The solder joints between eight fine pairs and a circuit card need protecting, and the card must not rattle in its housing. Design the body that does both.

Datum is the middle of the card's rear edge. The card is 14 mm wide and 1 mm thick. A metal comb, 12.8 x 4 mm, covers the edge from 1.5 mm behind to 1.5 mm ahead, and the pairs end 3.8 mm ahead. Housing roofs close on the card's two long edges, 8.2 mm either side of its centre line. There is 2.9 mm of room either side of its mid-plane, and lengthwise from 6 mm behind to 6.5 mm ahead.

Making the part must not disturb the wires. The pairs' impedance matters, and air reaches 60 °C. Yearly need: 600,000.

Injection pressure could shift the fine wires, so I mould a soft polyolefin hot melt round the wired card at low pressure. Its low permittivity also disturbs the impedance less than a dense potting resin would. Its hold at 60 °C is to be tested.

The block runs from the comb's rear face to 6 mm ahead of the card's edge, 2.2 mm past the ends of the pairs. It is 16 mm wide and 5.4 mm thick, so the body clears each roof by 0.2 mm.

Contact is left to four small beads, 1 mm across, which stand 0.5 mm proud of the two edges. The roofs squeeze them by 0.3 mm. A full-width face with the same squeeze would need far more force to close the housing. The mould's halves part in the card's plane, and the sides lean 1 degree from there.

The model, in CadQuery:

```python
"""Overmould. Hot melt that pots the pairs and their joints to the card. The shells clamp it by its beads, so the card cannot rattle."""

from math import radians, tan
import cadquery as cq

DRAFT = 1
CORNER = 0.5
EDGE = 0.3
CLOSE = 0.1  # the play of locating fits, before plating
PAIR_D = 1.2  # a pair is two wires and a drain in foil, 1.6 x 0.9, and its end is drawn as a block of this height
CARD_L, CARD_W, CARD_T = 36, 14, 1
PAD_PITCH, SOLDER_X = 0.8, 3.8
LANES = tuple(k * PAD_PITCH for k in (-6, -3, 3, 6))
COMB_L, COMB_W, COMB_T, CHANNEL_W, SOLDER_GAP, PILOT_WEB_L, PILOT_WEB_W = 3, 12.8, 4, 1.7, 0.12, 1, 1.1
MOULD_L, MOULD_W, MOULD_T, BEAD_D, BEAD_PITCH = 7.5, 16, 5.4, 1, 4.5  # the shells squeeze its beads by 0.3


def make_paddle_card():
    """From the rear edge along x, y up. The rear notch places the organiser."""
    notch = (
        cq.Workplane("XY")
        .slot2D(2 * PILOT_WEB_L + PILOT_WEB_W + CLOSE, PILOT_WEB_W + CLOSE)
        .extrude(CARD_T, both=True)
    )
    return cq.Workplane("XY").box(CARD_L, CARD_W, CARD_T, centered=(False, True, True)).cut(notch)


def make_pair_organiser():
    """The teeth of a comb that straddles the card's rear edge, with a channel for each pair between them."""
    comb = (
        cq.Workplane("YZ", origin=(-COMB_L / 2, 0, 0))
        .placeSketch(cq.Sketch().rect(COMB_W, COMB_T).vertices().fillet(EDGE))
        .extrude(COMB_L, taper=DRAFT)
    )
    # the channels widen toward the front by the draft
    rear, front = CHANNEL_W / 2, CHANNEL_W / 2 + COMB_L * tan(radians(DRAFT))
    channel = (
        cq.Workplane("XY")
        .polyline([(-COMB_L / 2, -rear), (COMB_L / 2, -front), (COMB_L / 2, front), (-COMB_L / 2, rear)])
        .close()
        .extrude(COMB_T, both=True)
    )
    for y in LANES:
        comb = comb.cut(channel.translate((0, y, 0)))
    return comb


def wired_card(reach=COMB_L):
    """What is moulded over: the card, its organiser, the solder between them, and the ends of the pairs."""
    solder = cq.Workplane("XY").box(COMB_L, COMB_W, CARD_T + 2 * SOLDER_GAP)
    pairs = (
        cq.Workplane("XY")
        .pushPoints([(-reach, y) for y in LANES])
        .box(
            SOLDER_X + reach,
            CHANNEL_W + 2 * CLOSE,
            CARD_T + 2 * (SOLDER_GAP + PAIR_D),
            centered=(False, True, True),
        )
    )
    return make_paddle_card().union(solder).union(make_pair_organiser()).union(pairs)


middle = ((MOULD_L - COMB_L) / 2, 0, 0)

mould = (
    cq.Workplane("XY", origin=middle)
    .rect(MOULD_L, MOULD_W)
    .extrude(MOULD_T / 2, taper=DRAFT)
    .edges("not #Z")
    .fillet(CORNER)
    .faces(">Z")
    .edges()
    .fillet(EDGE)
    .mirror("XY", union=True)
)

beads = (
    cq.Workplane("XY", origin=middle)
    .rarray(BEAD_PITCH, MOULD_W, 2, 2)
    .circle(BEAD_D / 2)
    .extrude(COMB_T / 2, both=True)
)

result = mould.union(beads).cut(wired_card())
```
